On a tracked robot each drive shaft turns two toothed rings, one on either side of the track's guide lugs. The hub joins them to the shaft.

Positions along the shaft, from the track's middle, outboard positive:
- Shaft 15 mm, with a 5 mm key, 36 long, centred at 0, its top 9.5 mm from the axis. A circlip stops the hub at −27.5.
- Rings: bore 26, 12 thick, seated at −19.5 and +19.5, each held by four M5 screws on a 40 mm circle at 45°, 125°, −125° and −45°.
- Outside the outer ring come a 7 mm filler with a 26.3 mm bore, then a guide disc at +38.5.
- Lugs sweep past 27.4 mm from the axis, between the rings.
- Peak torque 12 N m. Wet, with silt. 60 a year.

A round part with a keyway suits turning from 6061 bar, followed by broaching, drilling and tapping. The body is 50 mm in diameter: enough for the 40 mm screw circle, and 2.4 mm clear of the lugs.

Spigots of 25.9 mm centre the rings. The inner one is only 8 mm long and ends at the circlip, inside its 12 mm ring. The outer one is 19 mm long, and carries ring and filler up to the disc.

At 12 N m the key pushes with 12 / 0.0075 = 1,600 N. On 2 mm of height and 31 mm of straight length that is 26 MPa, which aluminium bears easily.

The M5 threads are 11 mm deep and blind. Between them a groove 9 mm wide, down to 26 mm diameter, takes out 35 g of metal that carries little. The uneven screw angles let each ring fit one way only, which keeps both rows of teeth in line.

The model, in OpenSCAD:

```openscad
// Sprocket hub. z = 0 in the middle of the track.

$fn = 96;

PITCH = 0.8;  // M5
CORE = 4.2;
CHAMFER = 0.5;
BELT_W = 75;
WHEEL_GAP = 19.5;  // each ring seats this far from the track's middle
FLANGE_Y = BELT_W / 2 + 1;  // inner face of the guide disc
RING_BORE = 26;
RING_BOLTS = 40;
RING_BOLT_ANGLES = [45, 125, -125, -45];  // uneven, so a ring fits one way only and both rings' teeth are in line
SPROCKET_HUB_D = 50;
KEY_W = 5;
KEYWAY_TOP = 9.8;
WAIST_D = 26;
WAIST_W = 9;
HUB_BACK = WHEEL_GAP + 8;  // the hub ends at the circlip, inside the inner ring
SHAFT_D = 15;
SPIGOT_D = RING_BORE - 0.1;
RING_TAP = 11;
eps = 0.01;

bore = SHAFT_D / 2;
spigot = SPIGOT_D / 2;
r = SPROCKET_HUB_D / 2;
back = -HUB_BACK;

// A tapped hole that goes down from z = 0, with the drill's point.
module tapped_hole(d, depth) {
    core_r = CORE / 2;
    deep = depth + 2 * PITCH;
    rotate_extrude()
        polygon([
            [0, eps], [d / 2, eps], [d / 2, -depth], [core_r, -depth],
            [core_r, -deep], [0, -deep - core_r / tan(59)]
        ]);
}

module body() {
    rotate_extrude()
        polygon([
            [bore + CHAMFER, back], [spigot - CHAMFER, back],
            [spigot, back + CHAMFER], [spigot, -WHEEL_GAP],
            [r, -WHEEL_GAP], [r, -WAIST_W / 2],
            [WAIST_D / 2, -WAIST_W / 2], [WAIST_D / 2, WAIST_W / 2],
            [r, WAIST_W / 2], [r, WHEEL_GAP],
            [spigot, WHEEL_GAP], [spigot, FLANGE_Y - CHAMFER],
            [spigot - CHAMFER, FLANGE_Y], [bore, FLANGE_Y],
            [bore, back + CHAMFER]
        ]);
}

difference() {
    body();

    // keyway
    translate([0, -KEY_W / 2, -2 * FLANGE_Y])
        cube([KEYWAY_TOP, KEY_W, 4 * FLANGE_Y]);

    // ring screws, from both sides
    for (side = [0, 180], a = RING_BOLT_ANGLES)
        rotate([side, 0, 0])
            rotate([0, 0, a])
                translate([RING_BOLTS / 2, 0, WHEEL_GAP])
                    tapped_hole(5, RING_TAP);
}
```
